Operators change the round blade of our cutter themselves. Your part holds it on the spindle, and it should run on by hand and tighten with one common spanner.

Everything counts from the blade's front face. The spindle's pilot, 11.8 mm across, stands out 0.8 mm. An M8 × 1 thread begins at 2.8 mm and ends at 12 mm. Behind the blade is a flange of 26 mm. Two flats on the pilot drive the blade, up to 3.2 N·m, so your part only clamps. A key in the spindle's nose holds it against the spanner.

Goods slide past below: keep within 25 mm of the axis and 12 mm of the blade. Pale carpet mustn't be marked by rust or plating. 300 a year.

Two ways of turning make two zones. A knurled rim, 23 mm across and 5 mm high, is for the fingers. In front of it is a 6 mm high hexagon, 13 mm across flats, for the spanner.

The nut is 11 mm high in all, so the spindle stands out 1 mm. About 8 mm of thread engages, one diameter.

The rear face has a recess, 13 mm across and 1.2 mm deep. It clears the 0.8 mm of pilot; without it the nut would land on the pilot and leave the blade loose. The ring outside the recess clamps the blade against the 26 mm flange, well out from the axis, so the thin disc is held flat.

Stainless 303 turns freely and needs no plating that could wear off on the goods. The nut is turned, knurled and tapped from bar, then the hexagon is milled.

CAD program (OpenSCAD, mm):

```openscad
// Blade nut. Run on by its knurled rim, and tightened by its hexagon.

$fn = 96;
eps = 0.01;

NUT_D = 23;
NUT_FLANGE = 5;
NUT_H = 11;
NUT_M = 8;
NUT_AF = 13;

RIM_CHAMFER_BOTTOM = 0.3;
RIM_CHAMFER_TOP = 0.5;
HEX_TURNED_R = 7.6;
HEX_CHAMFER = 1;
RECESS_R = 6.5;
RECESS_H = 1.2;

module flange() {
    r = NUT_D / 2;
    rotate_extrude()
        polygon([
            [0, 0],
            [r - RIM_CHAMFER_BOTTOM, 0],
            [r, RIM_CHAMFER_BOTTOM],
            [r, NUT_FLANGE - RIM_CHAMFER_TOP],
            [r - RIM_CHAMFER_TOP, NUT_FLANGE],
            [0, NUT_FLANGE]
        ]);
}

// The hexagon, with its corners turned off at the top; its foot is sunk into the flange.
module hexagon() {
    foot = NUT_FLANGE - 1;
    intersection() {
        translate([0, 0, foot])
            cylinder(d = NUT_AF / cos(30), h = NUT_H - foot + eps, $fn = 6);
        rotate_extrude()
            polygon([
                [0, 0],
                [HEX_TURNED_R, 0],
                [HEX_TURNED_R, NUT_H - HEX_CHAMFER],
                [HEX_TURNED_R - HEX_CHAMFER, NUT_H],
                [0, NUT_H]
            ]);
    }
}

difference() {
    union() {
        flange();
        hexagon();
    }
    translate([0, 0, -eps])
        cylinder(r = RECESS_R, h = RECESS_H + eps);
    translate([0, 0, -eps])
        cylinder(d = NUT_M, h = NUT_H + 2 * eps);
}
```
